- Keeps the heat of a steel deck from the diesel tank below it. A burner drum at 550 °C or more lies above the deck, and the fuel must stay under 55 °C.
- Datum: left end of the heater, middle plane, floor.
- Deck: underside at 381 mm, hot from 40 to 1260 mm. This part hangs from it.
- Tank: top at 342 mm, 274 mm wide, running the whole length.
- Screws from the cabinet walls poke down through the deck at 22 and 1278 mm, on the middle plane.
- Free room: 18 to 1300 mm along, 182 mm either side of the middle. Beyond that lie the end cover's flange on the left, tank fittings on the right, and the tips of the drum foot's screws at the sides.
- Allow for the part itself warming by 150 K.
- 1,000 a year. Nobody can clean it once fitted.

Most of the heat crosses this gap as radiation, so I want a bright sheet with air on both sides. Bare 5052 aluminium, 0.8 mm, reflects well without a coating. It hangs at 361.5 mm, about 19 mm from deck and tank alike, and at 356 mm wide it overlaps the tank by 41 mm on each side.

Warming by 150 K, 1236 mm of aluminium grows 4.4 mm. Fixed at both ends it would bow toward the tank. So two screws hold the left end fast, and the right end slides on two shoulder screws in 6 mm wide slots with 7 mm of travel for growth. The 1 mm shoulder leaves 0.2 mm of play on the sheet.

The ends step up to the deck as toes, notched round the wall screws, and 14 mm lips stiffen the long edges. It is laser-cut and folded.

The part in CadQuery (millimetres):

```python
"""Heat shield."""

import cadquery as cq

BASE, DECK = 100, 382
BAY_L, BAY_R = 40, 1260  # the heating bay, between left wall and partition
T = 1
LIGHT = 0.8
THICK = 2
CLEAR = 4.8
SLIDER_D = 5.5
SLIDER_SLOT, SLIDER_SLACK = SLIDER_D + 0.5, 2
PAN_Z = BASE + 14
TANK_H = 226
TANK_Z = PAN_Z + THICK
TANK_TOP = TANK_Z + TANK_H
SHIELD_X, SHIELD_Y, SHIELD_Z = (BAY_L - 8, BAY_R + 8), 178, (TANK_TOP + DECK - T) / 2
SHIELD_LIP, SHIELD_TOE, SHIELD_SCREW_Y, SHIELD_GROWTH = 14, 7, 150, 5
SIDES = (-1, 1)
WALL_X = (BAY_L - 18, BAY_R + 18)

(left, right), y, top, lip = SHIELD_X, SHIELD_Y, DECK - T - LIGHT, SHIELD_Z + SHIELD_LIP
a, b = left + 12, right - SHIELD_GROWTH - 12

# floor with the two hanging flanges
hanger = (
    cq.Workplane("XZ")
    .polyline([
        (left - SHIELD_TOE, top),
        (a, top),
        (a, SHIELD_Z),
        (b, SHIELD_Z),
        (b, top),
        (right + SHIELD_TOE, top),
        (right + SHIELD_TOE, top + LIGHT),
        (b - LIGHT, top + LIGHT),
        (b - LIGHT, SHIELD_Z + LIGHT),
        (a + LIGHT, SHIELD_Z + LIGHT),
        (a + LIGHT, top + LIGHT),
        (left - SHIELD_TOE, top + LIGHT),
    ])
    .close()
    .extrude(y - 3, both=True)
)
# inside of the bends, then outside
hanger = hanger.edges("|Y").edges("(>>Z[1] or >>Z[2]) and (not (<X or >X))").fillet(LIGHT)
hanger = hanger.edges("|Y").edges("(<Z or >Z) and (not (<X or >X))").fillet(2 * LIGHT)

# floor with the front and back lips
tray = (
    cq.Workplane("YZ", origin=(a + 2 * LIGHT, 0, 0))
    .polyline([
        (-y, lip),
        (-y, SHIELD_Z),
        (y, SHIELD_Z),
        (y, lip),
        (y - LIGHT, lip),
        (y - LIGHT, SHIELD_Z + LIGHT),
        (LIGHT - y, SHIELD_Z + LIGHT),
        (LIGHT - y, lip),
    ])
    .close()
    .extrude(b - a - 4 * LIGHT)
)
tray = tray.edges("|X").edges(">>Z[1]").fillet(LIGHT)
tray = tray.edges("|X").edges("<Z").fillet(2 * LIGHT)

deck = cq.Workplane("XY", origin=(0, 0, DECK))
holes = deck.pushPoints([(left, s * SHIELD_SCREW_Y) for s in SIDES]).circle(CLEAR / 2).extrude(-6)
slots = (
    deck.pushPoints([(right - SHIELD_GROWTH / 2, s * SHIELD_SCREW_Y) for s in SIDES])
    .slot2D(SHIELD_GROWTH + 2 * SLIDER_SLACK + SLIDER_SLOT, SLIDER_SLOT)
    .extrude(-6)
)
notches = deck.pushPoints([(x, 0) for x in WALL_X]).circle(18 / 2).extrude(-6)  # notches for the walls' middle screws

result = hanger.union(tray).cut(holes).cut(slots).cut(notches)
```
